This impeller pushes water or glycol at -10 to 70 °C out of a chiller's tank, and must give 0.3 to 0.5 bar against a closed outlet at 3,200 rpm, turning anticlockwise seen from above, with at most 0.075 Nm from the motor. Heights count from the underside of the pump casing: the chamber is 56 mm across, its floor lies at 3 and its roof at 13, a bearing flange 24 mm across hangs down to 12, and liquid enters through a 20 mm eye in the floor. A vertical 6 mm shaft comes from above and ends at -4, with a 2 mm cross hole at -1, and the tank's floor is at -6; 2,000 a year.

Pressure sets the diameter. Taking half the density times the tip speed squared, 50 mm at 3,200 rpm gives 8.4 m/s and 0.35 bar, inside the window.

Six back-swept vanes, 6 mm high, hang under a 2 mm disc. They run 0.5 mm above the chamber's floor, and the disc's top stays 0.5 mm below the bearing flange.

The hub, 11 mm across, reaches down through the eye to the end of the shaft. That puts the cross pin below the casing, out of the vane channels, and still leaves 219 mm² of the eye open. At 0.075 Nm the pin presses on the hub with only about 2 MPa.

Glass-filled PPS keeps its size in warm glycol. The wheel is injection moulded, with about 1° of draft on vanes and hub. The bore is then reamed to 6.03 mm so that the wheel runs true, and the pin hole is drilled across.

The part in FreeCAD (millimetres):

```python
"""Pressure impeller; z = 0 is the lower edge of the vanes, 3.5 above the underside of the pump casing."""

import FreeCAD as App
import Part
from FreeCAD import Vector
from math import atan2, cos, degrees, radians, sin, sqrt, tan

UP = Vector(0, 0, 1)
RIGHT = Vector(1, 0, 0)
DRAFT = 1
EYE_D = 20
PRESSURE_D = 50
VANES = 6
VANE_H = 6
HUB_D = 11
HUB_H = 7.5
PIN_Z = -4.5
PIN_D = 2
SHAFT_D = 6


def polar(r, angle):
    return Vector(r * cos(radians(angle)), r * sin(radians(angle)), 0)


def slot_arc(start, end, radius, width, z):
    """Outline at height z of a round-ended slot along a clockwise arc."""
    chord = end - start
    left = Vector(-chord.y, chord.x, 0).normalize()
    centre = (start + end) * 0.5 - left * sqrt(radius**2 - (chord.Length / 2) ** 2)
    a0 = degrees(atan2(start.y - centre.y, start.x - centre.x))
    a1 = degrees(atan2(end.y - centre.y, end.x - centre.x))
    middle = (a0 + a1) / 2
    w = width / 2
    outer, inner = radius + w, radius - w
    lift = Vector(0, 0, z)
    centre = centre + lift

    arcs = [
        Part.Arc(centre + polar(outer, a0), centre + polar(outer, middle), centre + polar(outer, a1)),
        Part.Arc(centre + polar(outer, a1), end + lift + polar(w, a1 - 90), centre + polar(inner, a1)),
        Part.Arc(centre + polar(inner, a1), centre + polar(inner, middle), centre + polar(inner, a0)),
        Part.Arc(centre + polar(inner, a0), start + lift + polar(w, a0 + 90), centre + polar(outer, a0)),
    ]
    return Part.Wire([arc.toShape() for arc in arcs])


d = PRESSURE_D
finished = True

# Vanes, narrowing away from the plate
start = Vector(EYE_D / 2 - 1, 0, 0)
end = polar(d / 2 - 1.2, -d)
root = slot_arc(start, end, d / 2, 2, VANE_H)
tip = slot_arc(start, end, d / 2, 2 - 2 * VANE_H * tan(radians(DRAFT)), 0)
vane = Part.makeLoft([root, tip], True, True)
vanes = [vane.rotated(Vector(0, 0, 0), UP, i * 360 / VANES) for i in range(VANES)]

# Plate and hub
plate = Part.makeCylinder(d / 2, 2, Vector(0, 0, VANE_H))
hub = Part.makeCone(HUB_D / 2, HUB_D / 2 + 0.2, VANE_H + HUB_H, Vector(0, 0, -HUB_H))
wheel = plate.multiFuse([hub] + vanes).removeSplitter()

if finished:
    bore = Part.makeCylinder(SHAFT_D / 2 + 0.015, HUB_H + VANE_H + 4, Vector(0, 0, -HUB_H - 1))
    pin = Part.makeCylinder(PIN_D / 2, 2 * HUB_D, Vector(-HUB_D, 0, PIN_Z), RIGHT)
    wheel = wheel.cut(bore).cut(pin)
else:
    wheel = wheel.cut(Part.makeCone(2.7, 2.5, HUB_H + VANE_H + 2, Vector(0, 0, -HUB_H)))

result = wheel
Part.show(result)
```
